A flat, sloping panel closes the left front corner of a vehicle's hood. Three a year. Work in its own plane: u down its front edge from the upper front corner, v away from that edge, in mm.

The hood's other sheets meet it from (0, 0) to (346, 0), from (0, 0) to (-223, 208), on to (-274, 328), and from there to (-175, 428). From u 350 to 590 the front edge rests on a tab with M6 nuts at u 370, 470 and 570, v 22.

The rocking front axle passes through, open to the outer side. With clearance it needs the space between (188, 265), (-7, 68), (-179, 211) and (-50, 326), whose two inner corners may be rounded to 35.

An emergency stop button for a 22.3 mm hole sits at (299, 133) and is pressed with 50 N. Rain, branches and mud.

Most of this outline belongs to its neighbours, so the choice is mainly the sheet. I use 1.5 mm DC01, laser-cut flat, welded into the hood along the shared edges and painted with it.

The button tests that thickness. It stands 133 mm from the held front edge, so 50 N gives 6.7 N m. Over a strip 200 mm wide that is about 90 MPa, below the 140 or so at which this steel yields. A hard blow with the fist may still dent it, which I accept on a panel.

The axle's notch is cut from the outer edge. Its two inner corners have 35 mm radii, so the narrow band left above the notch doesn't start to tear there. The outer corners get 10 mm. Below the notch the panel narrows to a tail along the front edge, with three 6.6 mm holes for the tab. The tail ends square at u 600, 10 mm past the tab, with both corners rounded to 10 mm. A longer one, run 138 mm past the tab to a bare 39 degree point 300 mm above the ground, could cut a shin or catch a branch.

CAD program (CadQuery, mm):

```python
"""Left hood cheek, in the vehicle's frame: x right, y forward, z up from the ground.

The brief's (0, 0) lies at (-283, 2785, 906), on the sheet's inner face. The code draws the right-hand image, and mirrors it at the end.
"""

import cadquery as cq

CLEAR = {3: 3.2, 4: 4.5, 5: 5.5, 6: 6.6, 8: 9, 10: 11, 12: 13.5}  # clearance holes
HOOD_T = 1.5
HOOD_TOP = 1018
HOOD_SHOULDER = 900
HOOD_HALF = {HOOD_SHOULDER: 612, HOOD_TOP: 535}
HOOD_TOP_FRONT = 443
BROW = (283, 2785, 906)
NOSE_SLOPE = 1.5
BEAM_NOTCH = [(487, 655), (335, 888), (445, 980), (534, 832)]  # x, z
TAIL_END = [(BROW[0], 406.8), (336, 382.3)]  # x, z; square to the front edge at u 600, 10 past the tab


def nose_y(z):
    return BROW[1] + (BROW[2] - z) / NOSE_SLOPE


def hood_cheek(x, z):
    return x, nose_y(z) - (x - BROW[0]), z


CHEEK = cq.Plane(origin=BROW, xDir=(0, 1, -NOSE_SLOPE), normal=(NOSE_SLOPE, NOSE_SLOPE, 1))  # x runs down its front edge
CHEEK_TAB_AT, CHEEK_TAB_HOLES = 470, [(x, -22) for x in (-100, 0, 100)]
CHEEK_SCREWS = [(CHEEK_TAB_AT + x, y) for x, y in CHEEK_TAB_HOLES]
STOP_BUTTON = (385, 610)  # x, z


def on_sheet(x, z):
    """The point of the cheek at x, z, in the sheet's own plane."""
    p = CHEEK.toLocalCoords(cq.Vector(*hood_cheek(x, z)))
    return p.x, p.y


def rounded(body, corners, r):
    """The sheet with its corners at these x, z rounded to r."""
    edges = [body.edges(cq.selectors.NearestToPointSelector(hood_cheek(x, z))).val() for x, z in corners]
    return body.newObject(edges).fillet(r)


rim = [(HOOD_HALF[HOOD_TOP], HOOD_TOP), (HOOD_TOP_FRONT, HOOD_TOP), (BROW[0], BROW[2]), *TAIL_END, *BEAM_NOTCH, (HOOD_HALF[HOOD_SHOULDER], HOOD_SHOULDER)]
cheek = cq.Workplane(CHEEK).polyline([on_sheet(x, z) for x, z in rim]).close().extrude(HOOD_T)
cheek = rounded(cheek, [*TAIL_END, BEAM_NOTCH[0], BEAM_NOTCH[3]], 10)
cheek = rounded(cheek, BEAM_NOTCH[1:3], 35)

screws = cq.Workplane(CHEEK).pushPoints(CHEEK_SCREWS).circle(CLEAR[6] / 2).extrude(HOOD_T)
stop_button = cq.Workplane(CHEEK).pushPoints([on_sheet(*STOP_BUTTON)]).circle(22.3 / 2).extrude(HOOD_T)
cheek = cheek.cut(screws).cut(stop_button)

result = cheek.mirror("YZ")
```
